A welded hollow beam can't guide a robot carriage accurately: it is straight to 0.3 mm at best, and its wall is only 8 mm thick. We need a true seat between beam and guide rail.

The rail is 28 mm wide and 3,840 mm long. Its M8 screws start 40 mm from the end, follow every 80 mm, and reach 11 mm below the rail. Hexagon clamps, 16 mm across flats on M6 screws that go 9 mm deep, push on both sides of the rail. Their axes lie 22 mm from its middle, at 240 mm from the end and then every 480 mm. The fitter also needs a straight edge along the inner side to measure the rail from.

Each carriage block presses with 6 kN, or lifts with 2.7 kN. Up to 25 mm of height is free above the beam, and 45 mm on either side of the rail's middle. Make 120 a year.

The beam's wall is too thin for the rail screws, so the seat must hold the threads as well as the accuracy. I use 60 x 20 bright flat bar in S235, sawn to the rail's length and welded on. The top is ground to 19.5 mm only after welding. The 0.5 mm of stock covers an error of 0.3 mm, but not the beam as it comes: a hollow section may be bowed by 0.2% of its length, which is 8 mm over 4 m, and welding adds to that. So the beam must be straightened with the bar welded on, until the bar's top and its inner side, which also has only 0.5 mm to give, are each true to 0.3 mm, before they are ground.

The width is the rail plus a clamp on each side: 28 + 2 × 16 = 60 mm.

The 48 M8 threads are 13 mm deep, 2 mm more than the screws reach. With the drill's run-out there are still 4.5 mm of steel below, so the holes stay blind. The sixteen M6 threads are 11 mm deep. All are drilled after grinding, so that welding can't shift them.

Along the inner side the grinder takes off 0.5 mm over the top 8 mm. That narrow ground step is the measuring edge, and the rest of the side stays as drawn.

The model, in CadQuery:

```python
"""Rail pad. The step along its inner side, at -X, is the reference edge. The origin is the middle of its underside, not its end."""

import cadquery as cq

PITCH = {4: 0.7, 5: 0.8, 6: 1.0, 8: 1.25, 10: 1.5, 12: 1.75, 16: 2.0}  # ISO 261, coarse
TAP_DRILL = {4: 3.3, 5: 4.2, 6: 5.0, 8: 6.8, 10: 8.5, 12: 10.2, 16: 14.0}
SEAT_BAR, SEAT_STOCK, DATUM_H, SEAT_THREAD = 20, 0.5, 8, {8: 13, 6: 11}
SEAT_H = SEAT_BAR - SEAT_STOCK
RAIL_W = 28
RAIL_L = 3840
RAIL_PITCH = 80
RAIL_HOLES = [RAIL_PITCH * (k + 0.5) for k in range(RAIL_L // RAIL_PITCH)]
RAIL_PAD_W = 60
CLAMP_AF = 16
CLAMP_SCREW = 6
CLAMP_COUNT = 8
CLAMP_YS = [RAIL_L * ((k + 0.5) / CLAMP_COUNT - 0.5) for k in range(CLAMP_COUNT)]  # from the middle of the pad's length
RAIL_CLAMPS = [(s * (RAIL_W + CLAMP_AF) / 2, y) for s in (-1, 1) for y in CLAMP_YS]
RAIL_TAPS = [(0, y - RAIL_L / 2) for y in RAIL_HOLES]


def drill_depth(d, depth):
    return depth + round(2 * PITCH[d] - 0.01)


def tapped(part, points, d, depth):
    return (
        part.faces(">Z")
        .workplane(origin=(0, 0, SEAT_H))
        .pushPoints(points)
        .cboreHole(TAP_DRILL[d], d, depth, drill_depth(d, depth))
    )


step = (
    cq.Workplane("XY")
    .box(2 * SEAT_STOCK, RAIL_L, DATUM_H, centered=(True, True, False))
    .translate((-RAIL_PAD_W / 2, 0, SEAT_H - DATUM_H))
)

pad = cq.Workplane("XY").box(RAIL_PAD_W, RAIL_L, SEAT_H, centered=(True, True, False)).cut(step)
pad = tapped(pad, RAIL_TAPS, 8, SEAT_THREAD[8])
pad = tapped(pad, RAIL_CLAMPS, CLAMP_SCREW, SEAT_THREAD[CLAMP_SCREW])

result = pad
```
